- With both supplies dead, someone plugs a loose handle into this part and throws a transfer switch by hand. The part is also the flag that shows which source is connected, seen from the front with the covers off.
- Heights are from the axis of the lever's shaft, along the lever.
- It sits between the lever's two steel side plates, and is silver brazed to both. Their inner faces are 14.5 mm apart; they are 9 mm wide from height 50 up to their ends at 59.
- Below it a spring's hook turns on a pin and reaches up to height 49.3.
- The handle is a steel rod of 5 mm.
- The lever swings 22° to each side. A guard panel lies 80 mm in front of the shaft.
- Normal hand force is 16 N. The worst case is 100 N sideways at height 140.
- Outdoor box, -30 to 40 °C, 20 years.
- 3,000 a year.

A plain block is enough: 14.5 mm long to fill the gap between the plates, 9 mm thick to match their width, and 14 mm high. It starts at height 50, which clears the spring's hook by 0.7 mm. It ends at 64, so 5 mm stands above the plates. That yellow end moves 2 x 64 x sin 22° = 48 mm between the sources, which is easy to read as a flag.

The handle's bore is 5.2 mm wide and 11 mm deep, and lies 2 mm off the middle. At 100 N the moment about the bore's middle is 100 x (140 - 58.5) = 8,150 N mm. The rod then presses on the bore's edge with 6 x 8,150 / (5 x 11²) + 100 / (5 x 11) = 83 MPa, which brass carries, even softened by the brazing to a yield strength of about 120 MPa. The thinnest wall beside the bore is 1.9 mm.

Free-cutting brass drills easily and is yellow without paint. Over the years it dulls to brown; the flag is then read by its place alone, which the 48 mm still make plain. Sawing flat bar to length leaves only one hole to make.

The model, in FreeCAD:

```python
"""Handle socket. Takes the manual handle, and shows which source is on."""

import FreeCAD as App
import Part
from FreeCAD import Vector

HANDLE_D = 5
SOCKET_W, SOCKET_T, SOCKET_Z, SOCKET_BORE, SOCKET_BORE_X, SOCKET_DEPTH = 14.5, 9, (50, 64), HANDLE_D + 0.2, 2, 11

socket = Part.makeBox(SOCKET_W, SOCKET_T, SOCKET_Z[1] - SOCKET_Z[0], Vector(-SOCKET_W / 2, -SOCKET_T / 2, SOCKET_Z[0]))
bore = Part.makeCylinder(SOCKET_BORE / 2, SOCKET_DEPTH, Vector(SOCKET_BORE_X, 0, SOCKET_Z[1] - SOCKET_DEPTH))

result = socket.cut(bore)
Part.show(result)
```
